A robot's thin plastic nose has to be fixed to its base plate at both rear ends, near the wheel arches. Datum is the fixing screw's axis at the plate's top. The nose's inner face is upright, 20.8 mm outboard, and ends 0.5 mm behind the screw; it widens to the rear by 1.2 degrees. The plate ends 10 mm ahead of the screw. Inboard, the edge of a steel bridge over the caster lies 7 mm from the screw's axis, and the bridge stands 24 mm high. An M4 screw comes up from below into an insert 5 mm across and 6 mm long. A floor 38 mm above the plate limits the height. One end may have to take a whole 100 N shove on the nose. The same piece should serve left and right, 400 a year in all.

The skin ends just behind the screw and the plate 10 mm ahead of it, so the block is offset. A 12 mm post stands round the screw, and a block beside it, from 1 to 19 mm ahead, reaches out to the nose. A 14 mm post would leave no gap to the bridge, and a print slightly over size would foul it. At 12 mm the post has 1 mm of clearance and leaves a 3.5 mm wall round the insert.

The block's bonding face is 18 × 34 mm, or 612 mm². A 100 N shove is 0.16 MPa in the glue on average. Straight back, it also acts 20.6 mm outboard of the screw. If the screw's friction holds none of that 2.1 N m, it adds 1.1 MPa at the bond's front and rear edges (2055 N mm over 34 × 18² / 6 = 1836 mm³). Structural acrylic glue holds several MPa on ABS and PA12, so the face is large enough. The height of 34 mm stays under the 38 mm limit.

The screw's hole is 5 mm and runs right through, so an insert can go in at either end. Top and bottom are alike, and turning the block over gives the one for the other side. Printed PA12 needs no tool for this offset shape and takes a heat-set insert.

The model, in CadQuery:

```python
"""Nose block, as on the right: +x is outboard and -y ahead. The origin is on the screw's axis at half the block's height, so the plate's top is at z = -17.
It is drawn square to the nose's inner face, and is turned 1.2 degrees about its screw when fitted. The left one is the right one turned over."""

from math import cos, radians, sin, tan
import cadquery as cq

WALL = 3  # formed ABS
BOND = 0.2
GLUED = WALL + BOND
FRONT_Y = -371
FRONT_LEAN = 4.4
FLANK_X, FLANK_TAPER = 229, 1.2  # the nose's flanks widen toward the rear
BASE_Z = 70
BASE_T = 6
BASE_TOP = BASE_Z + BASE_T
NOSE_SCREW = (209, -184)
BLOCK_W = 18
NOSE_BLOCK_H = 34


def slope(angle):
    return tan(radians(angle))


def flank_x(y, z, depth=0):
    behind_front = (y - FRONT_Y) * cos(radians(FRONT_LEAN)) - z * sin(radians(FRONT_LEAN))
    return FLANK_X + behind_front * slope(FLANK_TAPER) - depth / cos(radians(FLANK_TAPER))


def flank_block(at, z, height, inner):
    """A block about its screw whose outer face lies on the inside of the flank."""
    reach = (flank_x(at[1], z + height / 2, GLUED) - at[0]) * cos(radians(FLANK_TAPER))
    return (
        cq.Workplane("XY")
        .box(inner + reach, BLOCK_W, height, centered=(False, True, False))
        .edges("|Z and <X")
        .fillet(3)
        .translate((-inner, 0, 0))
    )


result = (
    flank_block(NOSE_SCREW, BASE_TOP, NOSE_BLOCK_H, 3)
    .translate((0, -1 - BLOCK_W / 2, -NOSE_BLOCK_H / 2))
    .union(cq.Workplane("XY").cylinder(NOSE_BLOCK_H, 6))  # 1 mm clear of the caster bridge's edge
    .cut(cq.Workplane("XY").cylinder(NOSE_BLOCK_H, 2.5))
)
```
